The knee of a small biped bends from 0 to 90°. A servo in the shank drives it, and this part connects that servo to the thigh above.

Measure from the knee axis at the bottom of the servo case: z along the shaft, x up, y across.

- Disc horn, 27 mm across: underside at z = 37, with an 8.95 mm hub pointing back toward the servo and two M2 screws at x = ±10.5. The servo's boss ends at z = 32.5.
- Opposite bearing: 8 mm outside, with a flange that seats outward at z = -6.4; removable by hand.
- Thigh: flat face at x = 21; M2.5 screws at y = ±5, z = 19.8; 2 mm dowels, fixed in the thigh, at (y, z) = (5.5, 25.3) and (-5.5, 14.3).
- The shank's top sweeps a radius of 18.3 mm.
- Loads: 31 N up at the horn and 11 N down at the bearing when the foot lands on its outer edge; 22 N up at the bearing when it lands on its inner edge; 1.2 N m at servo stall.

Four a year, for indoor use.

Horn and bearing sit on opposite sides of the servo, so a folded U reaches both from one flat web. Laser-cut 5052-H32 needs no tooling for four pieces.

I check the web at its screws. They sit nearer the horn, so the inner-edge landing is the worse one: 22 N at the bearing cheek, 25.5 mm away, is 560 N mm. In 1.5 mm sheet, 20 mm wide less two 2.7 mm holes, that gives 102 MPa against a yield of at least 160 MPa. The web's inner face stays 1.2 mm clear of the shank's sweep.

The horn lies outside its cheek. A 9 mm reamed hole centres its hub, and the cheek itself is tapped M2, so no nuts have to be held in the narrow gap above the servo. At stall each horn screw takes 1.2 N m / 21 mm = 57 N.

Hub hole and 8.02 mm bearing seat are finished in line after folding, because the bends would otherwise tilt the axis. The dowel holes are reamed together with the thigh's and then opened to 2.02 mm.

The part in CadQuery (millimetres):

```python
"""Knee fork."""

import cadquery as cq

THIN = 1.5  # forks and feet
STRIP = 20.0  # width of forks, thigh and shank
CORNER = 1.0  # on cut corners that a hand meets
CLEAR_HOLE = 2.7
M2 = 2.0
SERVO_GAP = 0.3  # between the case's bottom and the plate behind it
HUB_HOLE = 9.0
HORN_Z = 37.0
DISC_SCREWS = (-10.5, 10.5)
BEARING_WIDTH = 4.0
BEARING_FLANGE_T = 0.9
BEARING_SEAT, LEAD_IN = 8.02, 0.3  # reamed to 8 F7: the bearing slides in by hand, on removable retaining compound
PIVOT_LENGTH = 3.0
IDLER_STACK = PIVOT_LENGTH + BEARING_WIDTH - BEARING_FLANGE_T  # the plate's inner face to the cheek's outer face
IDLER_Z = -SERVO_GAP - IDLER_STACK

web = 21.0  # axis to the web's outer face
reach = 17.0  # axis to the cheeks' ends

CROSS = 5.5  # dowels, in y and in z from the middle between the web's screws
KNEE_OUT, KNEE_SCREWS = 4.5, (-5.0, 5.0)  # out and y of the screws from thigh bracket to knee fork
DOWEL_FREE = 2.02
SHANK_MID = (IDLER_Z + HORN_Z) / 2


def diagonal(mid, hand):
    return [(CROSS, mid + hand * CROSS), (-CROSS, mid - hand * CROSS)]


web_holes = [(y, SHANK_MID + KNEE_OUT) for y in KNEE_SCREWS]  # (y, z)
dowels = diagonal(SHANK_MID + KNEE_OUT, 1)  # (y, z)


def block(x0, x1, z0, z1, radius):
    """A block as wide as the strip, with its edges toward the web rounded."""
    return (
        cq.Workplane("XY", origin=((x0 + x1) / 2, 0, (z0 + z1) / 2))
        .box(x1 - x0, STRIP, z1 - z0)
        .edges("|Y and >X")
        .fillet(radius)
    )


# A U of thin sheet with an inside radius of one thickness
part = block(-reach, web, IDLER_Z, HORN_Z, 2 * THIN).cut(
    block(-reach, web - THIN, IDLER_Z + THIN, HORN_Z - THIN, THIN)
)
part = part.edges("|Z and <X").fillet(CORNER)

# Horn cheek
part = (
    part.faces(">Z").workplane(origin=(0, 0, 0))
    .cskHole(HUB_HOLE, HUB_HOLE + 2 * LEAD_IN, 90, depth=THIN)
    .faces(">Z").workplane(origin=(0, 0, 0))
    .pushPoints([(x, 0) for x in DISC_SCREWS])
    .hole(M2, depth=THIN)
)

# Bearing seat, with its lead-in
part = (
    part.faces("<Z").workplane(origin=(0, 0, 0))
    .cskHole(BEARING_SEAT, BEARING_SEAT + 2 * LEAD_IN, 90, depth=THIN)
)

# Web: screws, and reamed dowel holes with a lead-in
part = (
    part.faces(">X").workplane(origin=(0, 0, 0))
    .pushPoints(web_holes)
    .hole(CLEAR_HOLE, depth=THIN)
    .faces(">X").workplane(origin=(0, 0, 0))
    .pushPoints(dowels)
    .cskHole(DOWEL_FREE, DOWEL_FREE + 2 * LEAD_IN, 90, depth=THIN)
)

result = part
```
